On top of a drone, a laser rangefinder turns once a second in a two-part housing. Design the upper part. Datum: the turning axis, z from the ground, y to the rear; the parts meet at z = 79.7.

- The lower part is 24 mm wide there, from y = -7 to 16.5, and 25.2 mm over the front 2.8 mm. Its fixing points are outside the walls, at (13.6, 7.2) and (-13.6, 3.2), on ears that reach x = ±16.
- Window: 22.7 x 16.2 x 1 mm, centred on the split, between y = -5.8 and -4.8. Both parts hold it.
- Laser board: 20.6 mm wide and 11 high, centred on the split, rear face at y = 4.0. It must not tip backward.
- A service socket behind the board opens upward at z = 87.1, with a mouth of 6.4 x 1.8 mm centred on y = 4.5. It has to be reached with the housing closed.
- The part goes on last, after the laser has been plugged in. Outdoor use, dry. 60,000 a year.

The window reaches 8.1 mm above the split, so the roof stands at 8.6. The part is an ABS shell with walls of about 1.15 mm, drawn upward, its sides drafted from the split.

A groove 1.3 mm wide behind the front rim takes the 1 mm window. Closing the housing traps it, without adhesive. The rim is 0.6 mm larger all round over the first 2.8 mm, which gives the groove material to stand in.

Two ribs come down behind the laser board, 0.08 to 0.12 mm from its rear face, and keep it from tipping. They are 0.7 mm thick at the roof; at 1.4 mm, the roof of 1.15 mm would sink over them.

Beside the laser board only about 0.5 mm is free, and the lower part has its fixing points outside the walls, so the screws go there, in ears. Two 1.4 mm screws enter from above and seat 1.4 mm over the split. The ears are cored out beside them and kept short. Both begin at y = 0.2, square to the wall; the one at x = 13.6 ends at y = 10, the other at y = 11.6, and their outer corners have a radius of 2 mm. That leaves 1.1 to 1.4 mm of ABS behind the screw at x = 13.6 and at the front of both ears. If both reached from y = -1.6 to 11.6, 2.8 to 3.1 mm would be left there, and would sink in moulding. The lower part's designer is asked to give its ears the same outline, so that they meet flush. A 7.8 x 3 mm port over the service socket, with a sloped rim, lets a plug in while the head stays closed.

CAD program (build123d, mm):

```python
"""Head top."""

import math
from build123d import *

DRAFT = 1
RIB_DRAFT = 0.6
BIG, SMALL = 1.7, 1.4  # thread-forming screws
PILOT = {BIG: 1.35, SMALL: 1.1}
CLEAR = {BIG: 1.9, SMALL: 1.6}
HEAD_ROOM = {BIG: 3.7, SMALL: 3.1}
HEAD_HALF, HEAD_HIGH, HEAD_SPLIT, HEAD_FRONT, HEAD_BACK, BEZEL = 12, 8.6, 79.7, -7, 16.5, 2.8
LUG_OUT, LUG_LOW, LUG_HIGH, LUG_SCREWS = 16, 73.1, 84.5, [(13.6, 7.2), (-13.6, 3.2)]
PORT_Y = 4.5


def plate(points):
    """A flat face through (x, y) or (x, y, corner radius)."""
    corners = []
    for before, here, after in zip([points[-1], *points], points, [*points[1:], points[0]]):
        p, radius = Vector(*here[:2]), here[2] if len(here) > 2 else 0
        a, b = (Vector(*before[:2]) - p).normalized(), (Vector(*after[:2]) - p).normalized()
        half = math.radians(a.get_angle(b)) / 2
        corners.append([p + a * (radius / math.tan(half)), p + (a + b).normalized() * (radius / math.sin(half) - radius), p + b * (radius / math.tan(half))] if radius else [p])
    edges = []
    for corner, following in zip(corners, [*corners[1:], corners[0]]):
        edges += [Edge.make_three_point_arc(*corner)] if len(corner) > 1 else []
        edges += [Edge.make_line(corner[-1], following[0])] if (corner[-1] - following[0]).length > 1e-6 else []
    return facing_up(Wire(edges))


def facing_up(wire):
    face = Face(wire)
    return face if face.normal_at().Z > 0 else Face(Wire([edge.reversed(True) for edge in wire.order_edges()[::-1]]))


def both_sides(half):
    return [*half, *((-p[0], *p[1:]) for p in half[::-1] if p[0])]


def oblong(x0, x1, y0, y1, radius=0.0):
    return plate([(x0, y0, radius), (x1, y0, radius), (x1, y1, radius), (x0, y1, radius)])


def straight(face, z0, z1):
    return Solid.extrude(face.moved(Pos(0, 0, z0)), (0, 0, z1 - z0))


def tapered(face, z0, z1, draft=DRAFT):
    """The face at z0, narrowing toward z1."""
    solid = Solid.extrude_taper(face, (0, 0, abs(z1 - z0)), draft)
    return (solid if z1 > z0 else solid.mirror(Plane.XY)).moved(Pos(0, 0, z0))


def rib(x0, x1, y0, y1, root, tip):
    return tapered(oblong(x0, x1, y0, y1), root, tip, RIB_DRAFT)


def along(profile, y0, y1):
    """An (x, z) profile drawn out along y."""
    return Plane.XZ * straight(plate(profile), -y1, -y0)


def cone(x, y, z0, z1, d0, d1):
    return Solid.make_cone(d0 / 2, d1 / 2, abs(z1 - z0), Plane((x, y, z0), z_dir=(0, 0, z1 - z0)))


def post(x, y, root, tip, d):
    """A drafted boss or core pin, d across at its tip."""
    return cone(x, y, root, tip, d + 2 * abs(tip - root) * math.tan(math.radians(RIB_DRAFT)), d)


def pilot(x, y, mouth, end, size):
    """The hole for a thread-forming screw, with its lead-in."""
    return post(x, y, mouth, end, PILOT[size] - 0.05).fuse(cone(x, y, mouth, mouth + math.copysign(0.35, end - mouth), PILOT[size] + 0.5, PILOT[size] - 0.1))


def counterbore(x, y, mouth, seat, end, size):
    return post(x, y, mouth, seat, HEAD_ROOM[size]).fuse(post(x, y, end, seat, CLEAR[size] - 0.1))


def with_mirror(*solids):
    return [*solids, *(solid.mirror(Plane.YZ) for solid in solids)]


def head_section(grow):
    """The head seen from the front, about its split, from which the sides are drafted."""
    x, z, lean = HEAD_HALF + grow, HEAD_HIGH + grow, (HEAD_HIGH + grow) * math.tan(math.radians(DRAFT))
    return both_sides([(x - lean, -z, 4 + grow), (x, 0), (x - lean, z, 4 + grow)])


def head_slice(way, grow, y0, y1):
    """The upper (1) or lower (-1) half of that section, from y0 to y1 at the split."""
    return (along(head_section(grow), y0 - 1, y1 + 1) & tapered(oblong(-30, 30, y0, y1), 0, 12 * way, RIB_DRAFT)).moved(Pos(0, 0, HEAD_SPLIT))


def head_opening(way):
    return head_slice(way, -1.3, HEAD_FRONT - 40, HEAD_FRONT + 4)


def lug_pockets(way):
    end = LUG_HIGH - 1.3 if way > 0 else LUG_LOW + 1.3
    return [rib(HEAD_HALF + 0.1, LUG_OUT - 1.25, 1.4, 4.5, HEAD_SPLIT, end), rib(1.25 - LUG_OUT, -HEAD_HALF - 0.1, 5.9, 10.3, HEAD_SPLIT, end)]


def head_half(way):
    lug_end, far = LUG_HIGH if way > 0 else LUG_LOW, HEAD_SPLIT + way * HEAD_HIGH
    with BuildPart() as room:
        add(head_slice(way, -1.15, HEAD_FRONT + 3.3, HEAD_BACK - 1.2))
        add(with_mirror(rib(7.5, 11.5, 4.05, 4.75, far, HEAD_SPLIT + way * 2)), mode=Mode.SUBTRACT)  # the laser board leans on these
    with BuildPart() as half:
        add([head_slice(way, 0, HEAD_FRONT + 1, HEAD_BACK), head_slice(way, 0.6, HEAD_FRONT, HEAD_FRONT + BEZEL)])
        add([tapered(oblong(x0, x1, 0.2, y1, 2), HEAD_SPLIT, lug_end) for x0, x1, y1 in ((9, LUG_OUT, 10), (-LUG_OUT, -9, 11.6))])  # ears, close round their screws and pockets
        add([room.part, head_opening(way), head_slice(way, -0.4, HEAD_FRONT + 1, HEAD_FRONT + 2.3)], mode=Mode.SUBTRACT)
        add(lug_pockets(way) + [counterbore(x, y, lug_end, HEAD_SPLIT + 1.4, HEAD_SPLIT, SMALL) if way > 0 else pilot(x, y, HEAD_SPLIT, HEAD_SPLIT - 4.5, SMALL) for x, y in LUG_SCREWS], mode=Mode.SUBTRACT)
    return half.part


top = HEAD_SPLIT + HEAD_HIGH
with BuildPart() as head:
    add(head_half(1))
    add([tapered(oblong(-4.6, 4.6, PORT_Y - 2.2, PORT_Y + 2.2, 1.9), top, top - 0.5, 50), straight(oblong(-3.9, 3.9, PORT_Y - 1.5, PORT_Y + 1.5, 1.2), top - 1.5, top)], mode=Mode.SUBTRACT)  # service port

result = head.part
```
